Users of a mobile robot bolt their own equipment to its deck and often move it. Two of these parts on each robot give them something to bolt to.

- Fixing is by 1/4-20 slide-in nuts, at any point along the length. The nut's body is 11 mm wide and 3.2 mm thick, and its neck is 6.2 mm wide.
- The deck is a plate 2.28 mm thick and 558.8 mm long between the body's ends. Measured from its middle, 1/4-20 screws come up through it at 0 and ±200 mm. They are 9.5 mm long under the head and use the same nuts.
- The top may stand at most 30 mm above the deck.
- Load: up to 157 N on one part when the payload sits to one side.
- Outdoors, dry, handled often.
- 400 a year.

A nut that can sit anywhere calls for a continuous T-slot, and stock 25.4 mm profile in 6063-T6 has one on every face. The underside slot takes the deck screws, the top and sides take equipment, and nothing has to be drilled.

The slot is 6.5 mm wide between lips 2.2 mm thick, which fits the nut's 6.2 mm neck. Behind the lips the pocket opens to 14.4 mm for the 11 mm body. A deck screw reaches 9.5 − 2.28 = 7.2 mm into the profile, and the pocket is 8.2 mm deep, so its end stays 1 mm clear of the core.

The only cut is to length. At 533.4 mm the part stops 12.7 mm short of each end of the deck. Both ends stay open for the nuts to slide in. Clear anodising protects the faces from wear.

The model, in build123d:

```python
"""Rail."""

import math
from build123d import *

RAIL = 25.4
RAIL_L = 533.4
RAIL_SLOT, RAIL_LIP, RAIL_POCKET, RAIL_CORE, RAIL_WEB, RAIL_BORE, RAIL_R = 6.5, 2.2, 14.4, 9, 2.2, 5.2, 1.2
RAIL_LINES, RAIL_LINE_W, RAIL_LINE_DEEP = (6, 9), 0.8, 0.2  # fine alignment grooves in each face


def rail_outline():
    """The profile's corners as (x, y, radius), anticlockwise."""
    half, web = RAIL / 2, RAIL_WEB / math.sqrt(2)
    eighth = [(RAIL_CORE / 2, RAIL_CORE / 2 - web, 1), (RAIL_POCKET / 2 + web, RAIL_POCKET / 2, 0.5), (half - RAIL_LIP, RAIL_POCKET / 2, 0.5), (half - RAIL_LIP, RAIL_SLOT / 2, 0.5), (half, RAIL_SLOT / 2, 0.5)]
    for y in RAIL_LINES:
        eighth += [(half, y - RAIL_LINE_W / 2, 0), (half - RAIL_LINE_DEEP, y, 0), (half, y + RAIL_LINE_W / 2, 0)]
    quarter = [*eighth, (half, half, RAIL_R), *[(y, x, r) for x, y, r in reversed(eighth)]]
    return [(c * x - s * y, s * x + c * y, r) for c, s in ((1, 0), (0, 1), (-1, 0), (0, -1)) for x, y, r in quarter]


corners = rail_outline()
with BuildPart() as rail:
    with BuildSketch() as section:
        Polygon(*[(x, y) for x, y, _ in corners], align=None)
        for radius in {r for _, _, r in corners if r}:
            fillet([v for v in section.vertices() if any(r == radius and math.dist((v.X, v.Y), (x, y)) < 0.01 for x, y, r in corners)], radius)
        Circle(RAIL_BORE / 2, mode=Mode.SUBTRACT)
    extrude(amount=RAIL_L / 2, both=True)

result = rail.part
```
